Each wheel of a tracked robot turns on two ball bearings, 20 × 47 × 14, on a fixed axle of 19.98 mm. A bolt at the axle's end clamps the inner rings in a row with about 12 kN. Something must carry that force from one inner ring to the other.
- The wheel's hub holds the outer rings 6 mm apart.
- The inner rings' faces reach from 22 mm diameter, where the 1 mm corner at their bore ends, to 28.6 mm. Seals and outer rings start at 29.2 mm.
- Around the gap lies a ring of 29 mm bore, which turns with the wheel.
- The piece stands still with the axle, inside a sealed space.
- 200 a year.

The clamping force must pass through the inner rings alone. Without a piece between them it would push the rings together and load the balls sideways. So this is a plain sleeve exactly as long as the gap between the outer rings, 6 mm.

The bore is 20.2 mm, which slides over the axle without play that matters. The outside is 28 mm: it covers nearly the whole face of the inner rings, and stays 0.5 mm clear of the turning ring around it.

With 0.4 mm chamfers the end faces touch the inner rings from 22 to 27.2 mm diameter, on about 200 mm², so 12 kN presses with 60 MPa. Aluminium 6061-T6 carries that. I cut it from 28 × 4 tube, so only the bore needs reaming and the ends facing. It needs no coating in a sealed space.

CAD program (FreeCAD, mm):

```python
"""Bearing spacer."""

import FreeCAD as App
import Part
from FreeCAD import Vector

BEARING_GAP = 6


def outline(points):
    corners = [Vector(x, 0, z) for x, z in points]
    return Part.Face(Part.makePolygon(corners + corners[:1]))


def ring_section(bore, d, length, edge):
    a, b = bore / 2, d / 2
    return [(a + edge, 0), (b - edge, 0), (b, edge), (b, length - edge), (b - edge, length), (a + edge, length), (a, length - edge), (a, edge)]


BEARING_SPACER = (20.2, 28, BEARING_GAP, 0.4)
points = ring_section(*BEARING_SPACER)

section = outline(points)
result = section.revolve(Vector(0, 0, 0), Vector(0, 0, 1), 360)

Part.show(result)
```
